- Keeps dust and splashes off the nut at the end of a robot's wrist shaft.
- It closes a bore of 66 mm, 10 mm deep, in a machined iron face 89 mm across.
- Measured from that face, the shaft's end stands 2.5 mm out. The nut, 52 mm across, ends flush with the face.
- Shaft and nut turn with the housing, so nothing moves against the cap.
- No load beyond knocks and a hand pulling it off.
- It is removed whenever the wrist bearings are serviced, and goes back on without new parts.
- 400 a year.

With no load and no relative motion, a plastic plug held by its fit and its O-ring will do, without screws. Acetal is springy, takes no harm from grease and turns cleanly from rod. At 400 a year a mould would not pay.

The plug is 66.08 mm across, a light press in the 66 mm bore, and 9 mm long, so it stops short of the floor. An O-ring in a groove round it does the sealing, and its squeeze keeps the cap in when the press is gone. Acetal shrinks by about 0.0001 per degree more than iron, which is 0.0066 mm on 66 mm, so 12 degrees of cooling use up the 0.08 mm. Creep slackens the press too. An 84 mm flange, 8 mm thick, seats on the iron face.

Inside, a 55 mm recess clears the nut by 1.5 mm all round. It goes 5 mm beyond the face, which leaves 2.5 mm above the shaft's end, under a 3 mm roof. Between groove and recess the wall is also 3 mm.

The model, in build123d:

```python
"""Wrist cap."""

import math
from collections import namedtuple
from build123d import *

LEAD_IN = 0.8
PRESS = 0.08
DRILL_POINT, PAD_CORNER = 140, 10
GROOVE_WIDE = 4.2
SPIGOT_GROOVE = 2.5
UP = (0, 0, 1)
LEFT = (0, 1, 0)
RIGHT = (0, -1, 0)


def seat(at, up):
    """The plane through a point with its Z along up."""
    return Plane(origin=at, x_dir=(0, 1, 0) if abs(up[0]) > 1e-6 else (1, 0, 0), z_dir=up)


def on(at, up, lift=0):
    return seat(at, up).location * Pos(0, 0, lift)


def point_of(d):
    return d / 2 / math.tan(math.radians(DRILL_POINT / 2))


def core_hole(cut):
    """Diameter and depth of the hole that is drilled for a tap."""
    return round((cut.d - cut.pitch) * 20) / 20, cut.depth + 2 * cut.pitch


def half_section(points):
    """A sketch on the XZ plane through (radius, z) corners, to revolve about Z."""
    return Face(Wire.make_polygon([(r, 0, z) for r, z in points]))


def cutter(cut):
    """What one machined feature takes away, about its own place."""
    if cut.kind == "pad":
        return prism(corners(-cut.d[0] / 2, cut.d[0] / 2, -cut.d[1] / 2, cut.d[1] / 2, PAD_CORNER), 0, cut.depth + 1, plan=True)
    r, inner, deep = cut.d / 2, cut.inner / 2, cut.depth
    if cut.kind == "face":
        points = [(0, 0), (r, 0), (r, deep + 1), (0, deep + 1)]
    elif cut.kind == "spigot":
        points = [(inner, 0), (r, 0), (r, deep + 1), (inner - LEAD_IN - 1, deep + 1), (inner, deep - LEAD_IN)]
    elif cut.kind == "bore":
        points = [(0, -deep), (r, -deep), (r, -LEAD_IN), (r + LEAD_IN, 0), (0, 0)]
    elif cut.kind == "groove":
        points = [(inner, -deep), (r, -deep), (r, 0), (inner, 0)]
    elif cut.kind in ("drill", "ream"):
        points = [(0, -deep - point_of(cut.d)), (r, -deep), (r, 1), (0, 1)]
    else:
        core, hole = core_hole(cut)
        points = [(0, -hole - point_of(core)), (core / 2, -hole), (core / 2, -deep), (r, -deep), (r, 1), (0, 1)]
    return Solid.revolve(half_section(points), 360, Axis.Z)


def machine(cuts):
    """Takes a list of machined features out of the part that is being built."""
    for kinds in (("face", "pad", "spigot"), ("bore", "groove"), ("drill", "ream", "tap")):
        tools = [on(at, cut.up) * cutter(cut) for cut in cuts if cut.kind in kinds for at in cut.places]
        if tools:
            add(tools, mode=Mode.SUBTRACT, clean=False)


Turned = namedtuple("Turned", "outside inside threads reliefs", defaults=((), (), ()))


def steps(start, *stages, bore=False, edge=LEAD_IN):
    """(radius, z) corners of a shaft or bore from its (diameter, end) stages, with every outer edge chamfered."""
    way, points, z = -1 if bore else 1, [], start
    for k, (d, end) in enumerate(stages):
        r = d / 2
        first = d and (k == 0 or way * (d - stages[k - 1][0]) > 2 * edge)
        last = d and (k == len(stages) - 1 or way * (d - stages[k + 1][0]) > 2 * edge)
        points += [(r - way * edge, z), (r, z + edge)] if first else [(r, z)]
        points += [(r, end - edge), (r - way * edge, end)] if last else [(r, end)]
        z = end
    return points


def ring_groove(d, level):
    """The groove of an O-ring round a spigot: the ring's bore, the spigot's diameter, and the groove's two ends."""
    return d - 2 * SPIGOT_GROOVE, d + 2 * PRESS, level - GROOVE_WIDE / 2, level + GROOVE_WIDE / 2


def ring_section(inner, outer, z0, z1):
    return half_section([(inner / 2, z0), (outer / 2, z0), (outer / 2, z1), (inner / 2, z1)])


def turned_section(shape):
    """Half the section of a turned piece, less its grooves and thread reliefs (two diameters, two ends)."""
    inside = list(shape.inside) or [(0, shape.outside[0][1]), (0, shape.outside[-1][1])]
    section = half_section(list(shape.outside) + inside[::-1])
    for relief in shape.reliefs:
        section = section.cut(ring_section(*relief)).face()
    return section


def belt(circles, level, inset=0, plan=False):
    """The outline that runs anticlockwise round (u, v, radius) circles; a negative radius is a hollow.
    It lies in the side view at y = level, or in the plan at z = level."""
    circles = [(u, v, r - inset) for u, v, r in circles]

    def point(circle, angle):
        u, v = circle[0] + circle[2] * math.cos(angle), circle[1] + circle[2] * math.sin(angle)
        return (u, v, level) if plan else (u, level, v)

    if len(circles) == 1:
        return Wire([Edge.make_circle(circles[0][2], seat(point((*circles[0][:2], 0), 0), UP if plan else RIGHT))])
    pairs = list(zip(circles, circles[1:] + circles[:1]))
    normals = [math.atan2(b[1] - a[1], b[0] - a[0]) - math.acos((a[2] - b[2]) / math.dist(a[:2], b[:2])) for a, b in pairs]
    edges = []
    for k, (a, b) in enumerate(pairs):
        turn = (normals[k] - normals[k - 1]) % math.tau - (math.tau if a[2] < 0 else 0)
        edges.append(Edge.make_three_point_arc(*(point(a, normals[k - 1] + turn * f) for f in (0, 0.5, 1))))
        edges.append(Edge.make_line(point(a, normals[k]), point(b, normals[k])))
    return Wire(edges)


def corners(u0, u1, v0, v1, r):
    return [(u0 + r, v0 + r, r), (u1 - r, v0 + r, r), (u1 - r, v1 - r, r), (u0 + r, v1 - r, r)]


def prism(circles, lo, hi, plan=False):
    return Solid.extrude(Face(belt(circles, lo, plan=plan)), Vector(UP if plan else LEFT) * (hi - lo))


CAP_RING_AT = -4.5
WRIST_CAP_D = 66
WRIST_CAP = Turned(steps(-9, (WRIST_CAP_D + PRESS, 0), (84, 8)), steps(-9, (55, 5), (0, 8), bore=True), (), [ring_groove(WRIST_CAP_D, CAP_RING_AT)])
shape = WRIST_CAP
cuts = ()

with BuildPart() as piece:
    revolve(turned_section(shape), Axis.Z)
    machine(cuts)

result = piece.part
```
